An open, square column, 200 mm wide, carries a robot arm on one side. This part is the upright at the column's front corner on that side.

Datum: the upright's lower outer corner.

- Height 443.65 mm, from the column's lower edge to the underside of its top rim.
- Level rails meet it at top and bottom on both sides and are cut to suit. The frame is permanent.
- A flat mounting plate lies on the outside of the arm's side. Its two M6 threads are 24 mm from the corner, at heights 385 and 433 mm.
- Two M6 screws for the arm's front bearing support pass through upright and plate, 12.5 mm from the corner, at 401 and 425 mm.
- A 4 mm dowel is pushed into the plate from inside the column, 12.5 mm from the corner, at 385.5 mm.
- Worst load: a 90 N m moment about a level axis along the arm's side. Count all of it on this upright.
- The inside must stay open to view and to tools. Dry laboratory.
- 2 a year.

The upright must join rails on two sides, offer a flat face to the plate and leave the inside open. Steel angle does all three as it comes from stock, and S235 welds well. For two a year, sawing and a little filing are all the shaping it needs.

I take 31.75 × 31.75 × 4.76 mm. The weakest section is at 385 mm, where the 6.6 mm and 5.5 mm holes lie side by side. With the whole 90 N m on this one post, and nothing to keep the angle from moving sideways as it bends, the stress there is about 106 MPa, well below the 235 MPa yield.

The four screw holes are 6.6 mm, to clear M6. The dowel's hole is 5.5 mm, so the dowel passes freely and only the plate locates it. All five are drilled after welding, because weld shrinkage would move them. Rolled angle has a rounded root, of about 5 mm radius, where the program draws a sharp one. The heads of the bearing support's two screws are 10 mm across and reach to 7.5 mm from the outer corner, so they would ride up on it by about 0.5 mm. Before welding, the root is therefore filed down to the flat of the arm's side leg, from 394 to 432 mm high. The post is painted with the frame.

The part in FreeCAD (millimetres):

```python
"""Shoulder post."""

import FreeCAD as App
import Part
from FreeCAD import Vector

CLEAR = {2: 2.4, 2.5: 2.9, 3: 3.4, 4: 4.5, 5: 5.5, 6: 6.6}
FRAME_W, FRAME_Z, FRAME_TOP = 200, 25, 475
LEG = 31.75
WALL = 4.76
RIM_T = 6.35
HALF = FRAME_W / 2
POST_L = FRAME_TOP - FRAME_Z - RIM_T
PLATE_SCREW_Y = 76
PLATE_SCREW_Z = (410, 458)
SHOULDER_Z, ARM_Y = 438, -40
CHEEK_T = 15
CHEEK_GAP = 80
CHEEK_SCREW = 12
CHEEK_DOWEL = 27.5
FRONT_CHEEK = ARM_Y - CHEEK_GAP / 2 - CHEEK_T  # outer face
CORNER = Vector(-HALF, -HALF, FRAME_Z)  # front left
X = Vector(1, 0, 0)


def drill(shape, places, d, depth):
    cutters = [Part.makeCylinder(d / 2, depth + 2, place - X, X) for place in places]
    return shape.cut(cutters)


def outline(points):
    """A face through (u, v)."""
    corners = [Vector(u, v, 0) for u, v in points]
    return Part.Face(Part.makePolygon(corners + corners[:1]))


PLATE_SCREWS = [Vector(-HALF, -PLATE_SCREW_Y, z) for z in PLATE_SCREW_Z]
FRONT_MIDDLE = FRONT_CHEEK + CHEEK_T / 2
FRONT_FEET = [Vector(-HALF, FRONT_MIDDLE, SHOULDER_Z - side * CHEEK_SCREW) for side in (-1, 1)]
FRONT_DOWELS = [Vector(-HALF, FRONT_MIDDLE, SHOULDER_Z - CHEEK_DOWEL)]


def corner_post(corner, *holes):
    """An angle post; each group of holes is (places in the column, diameter)."""
    profile = outline([(0, 0), (LEG, 0), (LEG, WALL), (WALL, WALL), (WALL, LEG), (0, LEG)])
    post = profile.extrude(Vector(0, 0, POST_L))
    for places, d in holes:
        post = drill(post, [place - corner for place in places], d, WALL)
    return post


result = corner_post(CORNER, (PLATE_SCREWS + FRONT_FEET, CLEAR[6]), (FRONT_DOWELS, CLEAR[5]))
Part.show(result)
```
